- Closes the rear of a square camera tube and carries its cable socket.
- Datum: tube axis and the tube's rear end.
- Tube: 50.8 square outside with 3.2 corners; bore milled to 45.6 square for 8 mm.
- Four tie rods, 37 apart in a square, with M3 threads in their ends. They end 4.6 inside the tube and hold the far end of the camera.
- Socket: flange 26 square and 2 thick, holes for M2.5 screws 19 apart, body needing a 16 mm hole. Its wiring header, 12.4 × 5.8, goes through from behind.
- The joint to the tube must seal to IP54, however hard the screws are turned.
- A 9 mm cable swings from the socket as the camera moves.
- It comes off for service.
- 40 a year.

The tie rods can set the seal's squeeze. I give the cap a solid spigot that lands on their ends. It is 6.2 long: 4.6 to reach the rods, and 1.6 for a 2 mm gasket in its squeezed state. Tightening further only loads metal on metal.

The spigot is 45.4 square, 0.1 mm a side inside the bore, so the cap centres itself. The flange is 4 mm thick and matches the tube's outline.

A recess 1.5 deep takes socket flange and cap screws, and leaves a 3 mm rim. Beneath it the metal is still 8.7 thick. The M2.5 holes for the socket go 6.2 deep with their drill points and stay blind, so they make no leak. That thickness also holds the socket firmly when the cable swings.

The four 3.4 mm holes for the cap screws do run right through, inside the gasket, and bare metal under the heads is no sure seal. So each of these screws gets a bonded M3 sealing washer under its head, which closes this path; its metal ring limits the rubber's squeeze, however hard the screw is turned. The recess has room for washers up to 7.8 across. With washers 1 thick, M3 × 16 button-head screws reach 16 − 8.7 − 1 = 6.3 into the rods, over two diameters of thread. Their heads, 1.65 high, then stand 1.15 out of the recess, clear of the socket.

It is milled from 6061 flat bar in two set-ups: spigot first, then the recess.

The part in build123d (millimetres):

```python
"""Camera cap. Origin on the tube's axis, in the flange's gasket face, 1.6 behind the tube's rear end; y runs forward into the tube, z up."""

from build123d import *

THICK_SQUEEZED = 1.6
PITCH = {2: 0.4, 2.5: 0.45, 3: 0.5, 4: 0.7, 5: 0.8, 6: 1.0, 8: 1.25, 10: 0.75}  # ISO metric coarse; M10 is the fine thread of panel sockets
CORE = {2: 1.6, 2.5: 2.05, 3: 2.5, 4: 3.3, 5: 4.2, 6: 5.0, 8: 6.8, 10: 9.3}
CLEAR = {2: 2.2, 2.5: 2.9, 3: 3.4, 4: 4.5, 5: 5.5, 6: 6.6}
LEAD = 0.4  # lead-in chamfers
TUBE, TUBE_WALL, TUBE_L = 50.8, 3.175, 122  # 2 inch square tube
NOSE_L = 30
NOSE_SPIGOT = 9
CAP_T, CAP_RIM, CAP_RECESS = 4, 3, 1.5
REGISTER_W = 45.6
SPIGOT_W = REGISTER_W - 0.2
TUBE_Y1 = -NOSE_L - THICK_SQUEEZED
TUBE_Y0 = TUBE_Y1 - TUBE_L
CAP_Y = TUBE_Y0 - THICK_SQUEEZED
ROD_PITCH, ROD_L = 37, 110
CAP_SPIGOT = -NOSE_L - NOSE_SPIGOT - ROD_L - CAP_Y
SOCKET_PITCH = 19
SOCKET_HOLE = 16
X = Vector(1, 0, 0)
Y = Vector(0, 1, 0)
SIDES = (-1, 1)


def square(pitch):
    return [(u * pitch / 2, v * pitch / 2) for u in SIDES for v in SIDES]


def facing(normal, point, x_dir=None):
    """A place on a face, with its z along the face's normal."""
    return Plane(point, x_dir or (Y if abs(Vector(normal).X) > 0.5 else X), normal).location


def on(normal, points):
    return Locations(*[facing(normal, p) for p in points])


def tapped(size, depth):
    """A blind thread, with three pitches of drilled hole under it."""
    Hole(size / 2, depth)
    Hole(CORE[size] / 2, depth + 3 * PITCH[size])


def along(y):
    """The plane at y with u = x and v = z; its normal points to the rear."""
    return Plane.XZ.offset(-y)


with BuildPart() as p:
    with BuildSketch(along(0)):
        RectangleRounded(TUBE, TUBE, TUBE_WALL)
    extrude(amount=CAP_T)
    with BuildSketch(along(0)):
        RectangleRounded(SPIGOT_W, SPIGOT_W, 2)
    extrude(amount=-CAP_SPIGOT)
    chamfer(p.faces().sort_by(Axis.Y)[-1].edges(), LEAD)
    with BuildSketch(along(-CAP_T)):
        RectangleRounded(TUBE - 2 * CAP_RIM, TUBE - 2 * CAP_RIM, 2.6)
    extrude(amount=-CAP_RECESS, mode=Mode.SUBTRACT)
    y, depth = CAP_RECESS - CAP_T, CAP_T + CAP_SPIGOT - CAP_RECESS
    with on(-Y, [(0, y, 0)]):
        Hole(SOCKET_HOLE / 2, depth)
    with on(-Y, [(x, y, z) for x, z in square(SOCKET_PITCH)]):
        tapped(2.5, 4.8)
    with on(-Y, [(x, y, z) for x, z in square(ROD_PITCH)]):
        Hole(CLEAR[3] / 2, depth)  # these run through: a bonded sealing washer goes under each screw's head

result = p.part
```
